- This piece carries the pivot of a steel hook that holds down a robot's charged throwing arm, and stops the hook when it opens.
- Datum: the front face and top edge of a 25.4 mm square aluminium cross tube, to which the piece is fixed.
- Pivot: an 8 mm pin, parallel to the cross tube, 27 mm ahead of its face and 20 mm below its top.
- Hook: 6.35 mm thick, with a spacer on each side. It reaches 12 mm below the pivot and rises well above the cross tube. Shut, it leans 23 degrees forward; open, it stands upright.
- Stop: upright, the hook's flat back is 23.8 mm behind the pivot and starts 8 mm above it.
- Load: 410 N along the leaning hook, upward.
- Load on the stop: an air cylinder holds the upright hook against it, pulling rearward with 390 N along a line 40 mm above the pivot.
- One a year.

The hook needs a cheek on each side and a wall behind it. A short piece of 50.8 mm square tube with 3.2 mm walls gives all three, open at top and bottom for the hook. It is 6061-T6, sawn 38 mm long and welded upright to the cross tube.

With its rear wall on the cross tube, the wall's inner face lies 3.2 mm ahead of the datum, exactly where the open hook's back arrives. The tube ends 18 mm above the pivot, which leaves about 10 mm of wall for the hook to meet.

One 8.5 mm hole is drilled through both cheeks in a jig, 20 mm from the lower end. The pull presses on them with 410 / (2 x 3.2 x 8) = 8 MPa. The open hook loads them more. It meets the rear wall about 13 mm above the pivot, with 390 x 40 / 13 = 1200 N, and the cross tube backs the wall there. The pin then takes 1200 - 390 = 810 N, which is 810 / (2 x 3.2 x 8) = 16 MPa on the cheeks. That is still low, so the walls need no bushes.

CAD program (FreeCAD, mm):

```python
"""Latch housing.

It is drawn lying along x: its lower end is at x = 0, and x points up when it is fitted. y points toward the cross tube,
whose front face lies at y = 25.4 and whose top edge lies at x = 40.
DECK_FRONT, LATCH_PIVOT and LATCH_BOX_TOP are places on the robot, measured forward and up.
"""

import FreeCAD as App
import Part
from FreeCAD import Vector

HEAVY = 3.2
CLEAR = {3: 3.4, 4: 4.5, 5: 5.5, 6: 6.6, 8: 8.5, 10: 10.5}  # bolt holes
DECK_FRONT = 165
LATCH_PIVOT = (192, 405)
LATCH_BOX, LATCH_BOX_H, LATCH_BOX_TOP = 50.8, 38, 423

outer = Part.makeBox(LATCH_BOX_H, LATCH_BOX, LATCH_BOX, Vector(0, -LATCH_BOX / 2, -LATCH_BOX / 2))
bore = LATCH_BOX - 2 * HEAVY
inner = Part.makeBox(LATCH_BOX_H + 2, bore, bore, Vector(-1, -bore / 2, -bore / 2))

x = LATCH_PIVOT[1] - LATCH_BOX_TOP + LATCH_BOX_H
aside = DECK_FRONT + LATCH_BOX / 2 - LATCH_PIVOT[0]
hole = Part.makeCylinder(CLEAR[8] / 2, 2 * LATCH_BOX, Vector(x, aside, -LATCH_BOX))

result = outer.cut(inner).cut(hole)
Part.show(result)
```
